- Seven of these sit along a drone's insulating lance, 280 mm apart, and keep a thin push rod from buckling. That makes 420 a year.
- Lance: glass fibre tube, 25 mm outside. Its axis is the datum.
- Push rod: glass fibre, 5 mm thick, parallel to the lance and 26 mm to its left. It slides lengthwise, and its centre moves between 20.8 and 24 mm above the lance's axis as the cranks at its ends turn.
- Side load from the rod: a few newtons.
- The lance reaches toward live high-voltage lines, so nothing here may conduct.
- Rain, sun and spray; -20 to 45 °C.

A guide must hold the rod sideways but let it rise and fall by 3.2 mm. A round eye would jam, so the eye is an upright slot, 5.8 mm wide and 9 mm high. That leaves 0.4 mm on each side of the rod.

It has to insulate and to last in the sun, so I choose ASA. The loads are a few newtons, and even 420 a year of such a small piece print many at a time, without a mould.

A ring with a 25.2 mm bore slides on the lance and is bonded there. Its wall is just over 2 mm, and a straight web, 5.6 mm wide, carries the slot, which has a wall of 2.4 mm. The whole guide is a flat profile, 8 mm thick. It prints lying down, so the layers run round both ring and slot, and the rod's side load doesn't pull them apart.

The model, in CadQuery:

```python
"""Rod guide."""

import math
import cadquery as cq

BOND = 0.2
LANCE_D = 25
NOZZLE_UP = 20
NOZZLE_DOWN = 40
CRANK_R = 24
ROD_D = 5
ROD_Y = 26
ROD_GUIDE_W = 8


def cos(degrees):
    return math.cos(math.radians(degrees))


def oblong(low, high, grow):
    """A rounded block along x, reaching out by grow around the rod's travel."""
    return (
        cq.Workplane("YZ", origin=(0, ROD_Y, (low + high) / 2))
        .rect(2 * grow, high - low + 2 * grow)
        .extrude(ROD_GUIDE_W)
        .edges("|X")
        .fillet(grow - 0.1)
    )


def make_rod_guide():
    """Keeps the push rod from buckling; the slot lets it rise and fall with the cranks."""
    low, eye = CRANK_R * cos((NOZZLE_UP + NOZZLE_DOWN) / 2), ROD_D / 2 + 0.4
    arm = (
        cq.Workplane("YZ")
        .polyline([(0, 4), (4, 0), (ROD_Y, low - 2), (ROD_Y, CRANK_R + 2)])
        .close()
        .extrude(ROD_GUIDE_W)
    )
    bore = cq.Workplane("YZ").circle((LANCE_D + BOND) / 2).extrude(ROD_GUIDE_W)
    return (
        cq.Workplane("YZ")
        .circle((LANCE_D + 4.5) / 2)
        .extrude(ROD_GUIDE_W)
        .union(arm)
        .union(oblong(low, CRANK_R, eye + 2.4))
        .cut(oblong(low, CRANK_R, eye))
        .cut(bore)
    )


result = make_rod_guide()
```
